- Job: push and pull the moving end of a small energy chain along a crossbeam, 2500 each way at up to 667 mm/s.
- It stands on a steel arm that travels with the chain's end. Datum: the arm's top face and the chain's middle line; lengths run from the arm's edge that faces the chain's bend.
- The arm is 20 thick and 90 long in the direction of travel.
- Chain: 27 wide, 17 high. The underside of its moving end lies 63 above the arm. Its end bracket takes one M5 screw, 21 to the far side of the middle line and 5 in from the arm's edge.
- A fixed tray lies under the chain. Its near lip stands 29 from the middle line and reaches 29 above the arm.
- Hoses leave the chain here and must be tied down.
- Load: about 50 N along the travel (1 kg of chain and hoses x 50 m/s²).
- 100 a year.

The arm is under the tray and the chain is above it, so the driver has to reach round the tray's lip. A bent angle does that. A post rises 63 beside the lip, and a shelf 76 long runs from it over the tray to the chain.

It is 3 mm S235, laser-cut, bent and tapped, then welded to the arm by the post's foot and blackened with it. The weld saves a foot flange and its screws.

The post stands 42 to 45 from the chain's middle, which leaves 13 to the lip. The shelf's underside passes 31 above the lip.

Both legs are 44 wide along the travel, 40 of it on the arm. The pull lies 44 beside the post and twists it: 3 x 50 N x 44 mm / (40 x 3²) = 18 MPa, so 3 mm is enough.

The shelf has an M5 thread for the chain's bracket and two 7 mm holes for the hoses' cable tie.

The part in CadQuery (millimetres):

```python
"""Chain driver.

It is drawn in its place on the crossbeam, with y along the travel: the arm's top face lies at z = 173,
the chain's middle line at x = 195, and the arm's edge that faces the chain's bend at y = -983.
"""

import cadquery as cq

SLIDE_T = 20
ARM_Z = 153
X_SCREW = (228, -1040, 85)
NUT_Z = 62
HOUSING_L = 80
ARM_Y = X_SCREW[1] + NUT_Z + HOUSING_L / 2

TIE_HOLE_D = 7
TIE_PITCH = 22
TRAY_Z = 180
TRAY_T = 3
CHAIN_RADIUS = 28
CHAIN_MOVING = 30
CHAIN_END = (195, ARM_Y - 80 + CHAIN_MOVING)  # the bracket by which the chain is pushed and pulled
CHAIN_END_SCREW_D = 5
DRIVER_X = (150, 226)
DRIVER_Y = (ARM_Y - 49, ARM_Y - 5)
DRIVER_Z = TRAY_Z + 2 * CHAIN_RADIUS
DRIVER_TIE = (195, ARM_Y - 18)

post, tip = DRIVER_X
foot = ARM_Z + SLIDE_T

# Sheet bent along a path. The inside radius is its thickness.
part = (
    cq.Workplane("XZ", origin=(0, DRIVER_Y[1], 0))
    .polyline([
        (tip, DRIVER_Z),
        (post, DRIVER_Z),
        (post, foot),
        (post + TRAY_T, foot),
        (post + TRAY_T, DRIVER_Z - TRAY_T),
        (tip, DRIVER_Z - TRAY_T),
    ])
    .close()
    .extrude(DRIVER_Y[1] - DRIVER_Y[0])
)
part = part.faces("<X").edges(">Z").fillet(2 * TRAY_T)
inside_bend = (post + TRAY_T, sum(DRIVER_Y) / 2, DRIVER_Z - TRAY_T)
part = part.edges(cq.selectors.NearestToPointSelector(inside_bend)).fillet(TRAY_T)

# Two holes for a cable tie, one to each side of the bundle.
top = cq.Workplane("XY", origin=(0, 0, DRIVER_Z))
part = (
    part.copyWorkplane(top)
    .pushPoints([(DRIVER_TIE[0] + x, DRIVER_TIE[1]) for x in (-TIE_PITCH / 2, TIE_PITCH / 2)])
    .hole(TIE_HOLE_D)
)

# Tapped hole for the chain end's screw.
part = (
    part.copyWorkplane(top)
    .pushPoints([(CHAIN_END[0] + 21, CHAIN_END[1] + 10)])
    .hole(CHAIN_END_SCREW_D)
)

result = part
```
